Technicians reach the robot's fuses through an opening in the right side of its painted cover. Please design what closes it.

The cover leans in by 3°. A flat upright strip, 54 mm wide, curves away to the front at 205 mm radius and to the rear at 1,000 mm. Measure along the robot from the strip's middle, and heights from the floor.
- Opening: heights 236 to 344. Its front edge is 107 mm forward. Its rear edge slants from 134 mm behind at the bottom to 92 mm at the top.
- M4 threads behind the cover: 53 mm forward and 67 mm behind, at heights 225 and 356.
- The cover itself ends at height 210 at the bottom, and to the rear at a seam, 150 mm behind at height 236 and 108 mm at height 344.

It is wiped with disinfectant, gets stray UV-C and is knocked by trolleys. We need 300 a year.

A door flush with the cover would need a formed step round the opening. This one laps over the outside, so it can be plain sheet: 3 mm ASA, laser-cut, bent hot over a form and painted against UV-C. No mould is needed.

It keeps the 54 mm flat and bends 27° at 205 mm radius to the front and 7° at 1,000 mm to the rear, so it lies against the cover, save at the top front corner: there the cover's curve tightens with height, and the door stands off by up to 0.8 mm. It is 155 mm high, which gives about 23 mm of lap above and below and places the screws outside the opening.

The rear edge is cut at 21°, parallel to the seam. There it laps the opening by about 5 mm and stays some 10 mm short of the seam. The corners have 12 mm radius, so that a passing trolley has no point to catch. Four 4.5 mm holes take the M4 screws.

The part in FreeCAD (millimetres):

```python
"""Service door. Laps over the opening to the fuses in the painted cover, here called the fairing.

The door's x = 0 is the middle of the flat strip, with x pointing forward; y = 0 is its lower edge, 213 above the floor; z = 0 is the cover's outside.
FAIRING_PLAN and DOOR_SCREWS are in the robot's own coordinates: the front is -x, and heights are from the floor.
"""

import math
import FreeCAD as App
import Part
from FreeCAD import Vector

WALL, DRAFT = 3, 3
LEAN = math.tan(math.radians(DRAFT))
HOOD_Z = 210
FAIRING_X = -420
FAIRING_PLAN = [(292, -256, 245), (292, 256, 245), (-90, 301, 1000), (FAIRING_X, 287, 205), (FAIRING_X, -287, 205), (-90, -301, 1000)]
DOOR_Z, DOOR_H, DOOR_R, DOOR_TOE, DOOR_SLANT, DOOR_BENDS = 213, 155, 12, 148, 21, [(1, FAIRING_PLAN[3][2], 27), (-1, FAIRING_PLAN[2][2], 7)]  # the bends' side, radius and angle
DOOR_SCREWS = [(x, z) for x in (-250, -130) for z in (225, 356)]
UP = Vector(0, 0, 1)
CLEAR = {3: 3.4, 4: 4.5, 5: 5.5, 6: 6.6, 8: 9}


def on(point, normal):
    """The place on a face at point, with z along the face's normal."""
    x_dir = UP.cross(normal)
    return App.Placement(point, App.Rotation(x_dir, normal.cross(x_dir), normal, "ZXY"))


def plan_arc(corner):
    """The start, end and centre of the arc at that corner of the fairing's plan."""
    before, here, after = [Vector(x, y, 0) for x, y, _ in FAIRING_PLAN[corner - 1:corner + 2]]
    radius = FAIRING_PLAN[corner][2]
    come, go = (here - before).normalize(), (after - here).normalize()
    turn = come.getAngle(go)
    inward = UP.cross(come + go).normalize()
    reach = radius * math.tan(turn / 2)
    return here - come * reach, here + go * reach, here + inward * (radius / math.cos(turn / 2))


FLANK_START, FLANK_END = plan_arc(2)[1], plan_arc(3)[0]
FLANK_CENTER = (FLANK_START + FLANK_END) * 0.5
FLANK_LENGTH = (FLANK_END - FLANK_START).Length


def on_right_flank(x, z):
    """The place on the fairing's curved right flank."""
    corner = 2 if x > FLANK_CENTER.x else 3
    centre = plan_arc(corner)[2]
    radius = FAIRING_PLAN[corner][2] - (z - HOOD_Z) * LEAN
    across_x = (x - centre.x) / radius
    out = Vector(across_x, math.sqrt(1 - across_x ** 2), 0)
    return on(centre + out * radius + Vector(0, 0, z), out + Vector(0, 0, LEAN))


def bend(side, radius, angle, height):
    """Three points along a bend of the door, from the flat strip to the end."""
    r = radius + height
    turns = [math.radians(a) for a in (0, angle / 2, angle)]
    return [Vector(side * (FLANK_LENGTH / 2 + r * math.sin(a)), 0, r * math.cos(a) - radius) for a in turns]


out = (FLANK_END - FLANK_START).normalize().cross(UP)
DOOR_AT = on(FLANK_CENTER - out * ((DOOR_Z - HOOD_Z) * LEAN) + Vector(0, 0, DOOR_Z), out + Vector(0, 0, LEAN))
DOOR_SCREWS_AT = [on_right_flank(x, z) for x, z in DOOR_SCREWS]

# the bent strip
inner_front, inner_back = [bend(side, radius, angle, 0) for side, radius, angle in DOOR_BENDS]
outer_front, outer_back = [bend(side, radius, angle, WALL) for side, radius, angle in DOOR_BENDS]
profile = [
    Part.Arc(*inner_front),
    Part.LineSegment(inner_front[2], outer_front[2]),
    Part.Arc(*outer_front[::-1]),
    Part.LineSegment(outer_front[0], outer_back[0]),
    Part.Arc(*outer_back),
    Part.LineSegment(outer_back[2], inner_back[2]),
    Part.Arc(*inner_back[::-1]),
    Part.LineSegment(inner_back[0], inner_front[0]),
]
door = Part.Face(Part.Wire([curve.toShape() for curve in profile])).extrude(Vector(0, DOOR_H, 0))

# the slanted end
waste = Part.makeBox(100, 300, 100, Vector(-100, -100, -50))
waste.rotate(Vector(0, 0, 0), UP, -DOOR_SLANT)
waste.translate(Vector(-DOOR_TOE, 0, 0))
door = door.cut(waste)

corners = [e for e in door.Edges if e.Length < 2 * WALL and abs(e.CenterOfMass.x) > FLANK_LENGTH]
door = door.makeFillet(DOOR_R, corners)

# the screw holes
for at in DOOR_SCREWS_AT:
    bore = Part.makeCylinder(CLEAR[4] / 2, 10, Vector(0, 0, WALL + 1 - 10))
    door = door.cut(bore.transformed((DOOR_AT.inverse() * at).toMatrix()))

result = door
Part.show(result)
```
